In a rack case for graphics cards, each card plugs into a small riser board that lies loose on a foam strip. This shelf holds the strip off the floor. Datum: floor's upper face, middle of the shelf; mm.

- The foam is 5 thick and at least 400 × 60; its underside must lie at z 10.
- The floor has M3 screws from below at x 0 and ±190, y ±22. Bought self-clinching standoffs, 10 long with a 5.4 barrel, stand over them.
- The sides are 426 apart. Neighbouring pieces leave 100 front to back.
- Load: 120 N spread along the shelf, the full weight of eight cards. It should sag less than 1 even if the floor gives way under the middle standoffs.
- No sharp corners where cables pass.
- 3,000 a year.

If the floor yields in the middle, the shelf spans 380 mm between its outer standoffs, and that case sizes it. A plate 74 wide in 1.5 mm galvanised DX51D, with both long edges turned down, has a second moment of about 590 mm⁴. Under 120 N spread along it, it sags about 0.6 mm.

The edges are 9.5 deep, the most that fits with 0.5 mm to spare over the floor. Their corners are rounded to 3 mm for the cables. The flat between the bends is 68 mm, which takes the foam, and the length is 420.

The top face lies level with the standoffs' ends, at z = 10. Six 5.4 mm holes receive their barrels. With so few holes and only two bends, the piece is laser-cut and folded, and needs no tool of its own.

The part in FreeCAD (millimetres):

```python
"""Riser shelf. Origin: middle of its top face, which lies 10 over the floor's upper face."""

import FreeCAD as App
import Part
from FreeCAD import Vector

HEAVY_T = 1.5
HEAVY_BEND = 2 * HEAVY_T
POST_D = 5.4  # barrel and hole of the M3 clinch standoffs
SHELF_L = 420
SHELF_W = 74
SHELF_FLANGE = 9.5
SHELF_CORNER = 3
SHELF_POSTS = [(x, y) for x in (-190, 0, 190) for y in (-22, 22)]


def edges_along(shape, direction, z):
    """Straight edges of the shape that run along direction at height z."""
    found = []
    for edge in shape.Edges:
        level = all(abs(v.Z - z) < 1e-6 for v in edge.Vertexes)
        tangent = edge.tangentAt(edge.FirstParameter)
        if level and abs(tangent.dot(direction)) > 1 - 1e-6:
            found.append(edge)
    return found


inside_w = SHELF_W - 2 * HEAVY_T
inside = Part.makeBox(
    SHELF_L, inside_w, SHELF_FLANGE - HEAVY_T, Vector(-SHELF_L / 2, -inside_w / 2, -SHELF_FLANGE)
)
inside = inside.makeFillet(HEAVY_BEND - HEAVY_T, edges_along(inside, Vector(1, 0, 0), -HEAVY_T))

shelf = Part.makeBox(
    SHELF_L, SHELF_W, SHELF_FLANGE, Vector(-SHELF_L / 2, -SHELF_W / 2, -SHELF_FLANGE)
)
shelf = shelf.makeFillet(HEAVY_BEND, edges_along(shelf, Vector(1, 0, 0), 0))
shelf = shelf.cut(inside)
shelf = shelf.makeFillet(SHELF_CORNER, edges_along(shelf, Vector(0, 1, 0), -SHELF_FLANGE))

holes = [
    Part.makeCylinder(POST_D / 2, SHELF_FLANGE, Vector(x, y, 1 - SHELF_FLANGE))
    for x, y in SHELF_POSTS
]
shelf = shelf.cut(holes)

result = shelf
Part.show(result)
```
